- One of two fingers that grip a round part, usually 12 mm in diameter, standing upright between them.
- Datum: the jaw's seat for the finger, z up; x outward from the gripper's centre line, jaws closed.
- Seat: a channel 10 mm wide and 1.5 deep along x.
- Clamping: M5 × 16 bolt with a 10 mm washer, 1 mm thick, at x 19.1. At least 10 mm of thread must stay in the jaw.
- Grip point at z 26.5.
- By hand, the grip face must move from x 6 to x 0, for thinner parts.
- Load: 120 N outward at the grip point, 240 N if this finger alone takes it.
- Nothing may reach past x 41.
- Dry workshop; 400 a year.

An L-shape follows from a clamp that lies outside the grip line. Foot and leg are both 5 mm thick, which leaves 10 mm of the bolt in the jaw.

The foot's slot is 5.5 mm wide and allows 10.5 mm of setting, more than the 6 mm asked. It also makes the weakest section, with 4.4 mm of width left: 120 N × 24 mm / 18.3 mm³ = 157 MPa, or 314 MPa at 240 N. Heat-treated 42CrMo4 carries that easily and bends a third as much as aluminium. I mill it from bar and zinc plate it.

A 3 mm radius stiffens the inner corner. With the grip face at x 6, the washer clears it by 0.1 mm.

The tip has a hollow of 6 mm radius, 2 mm deep and 8 mm long, centred on the grip point. It centres a 12 mm part, but not with the grip faces at x 6: there the closed jaws leave 2 × (6 + 2) = 16 mm between the hollows, and the part stays loose. For 12 mm, set both fingers 4 mm inward, to x 2; they then grip with each jaw still 2 mm short of closed. The foot is 9.9 mm wide, so the channel keeps it straight while the bolt is tightened.

CAD program (CadQuery, mm):

```python
"""Finger. Origin: middle of the grip face's lower edge."""

import cadquery as cq

CLEAR = {2.5: 2.9, 3: 3.4, 4: 4.5, 5: 5.5}  # ISO 273 medium holes
JAW_GAP = 0.2
BOLT_X = 19
BOLT_M = 5
FINGER_L, FINGER_H, FINGER_W, FINGER_T = 30, 30.5, 9.9, 5
FINGER_ROOT_R, FINGER_R, FINGER_BLEND, FINGER_GAP = 3, 0.7, 0.5, 12
SLOT_RUN = 10.5  # how far a finger can be set inward
SLOT_FROM = JAW_GAP / 2 + BOLT_X - FINGER_GAP / 2
SLOT_TO = SLOT_FROM + SLOT_RUN
HOLLOW_R, HOLLOW_DEPTH, HOLLOW_L = 6, 2, 8
FINGER_OUTLINE = [  # x, z, radius
    (0, 0, FINGER_R), (0, FINGER_H, FINGER_R), (FINGER_T, FINGER_H, FINGER_R),
    (FINGER_T, FINGER_T, FINGER_ROOT_R), (FINGER_L, FINGER_T, FINGER_R), (FINGER_L, 0, FINGER_R)]

finger = (
    cq.Workplane("XZ")
    .polyline([(x, z) for x, z, radius in FINGER_OUTLINE])
    .close()
    .extrude(FINGER_W / 2, both=True)
)
for x, z, radius in FINGER_OUTLINE:
    finger = finger.edges("|Y").edges(cq.selectors.NearestToPointSelector((x, 0, z))).fillet(radius)
finger = finger.faces("|Y").edges().fillet(FINGER_BLEND)

slot = (
    cq.Workplane("XY", origin=((SLOT_FROM + SLOT_TO) / 2, 0, 0))
    .slot2D(SLOT_TO - SLOT_FROM + CLEAR[BOLT_M], CLEAR[BOLT_M])
    .extrude(FINGER_T)
)
# The hollow centres a round part
hollow = (
    cq.Workplane("XY", origin=(HOLLOW_DEPTH - HOLLOW_R, 0, FINGER_H))
    .circle(HOLLOW_R)
    .extrude(-HOLLOW_L)
)

result = finger.cut(slot).cut(hollow)
```
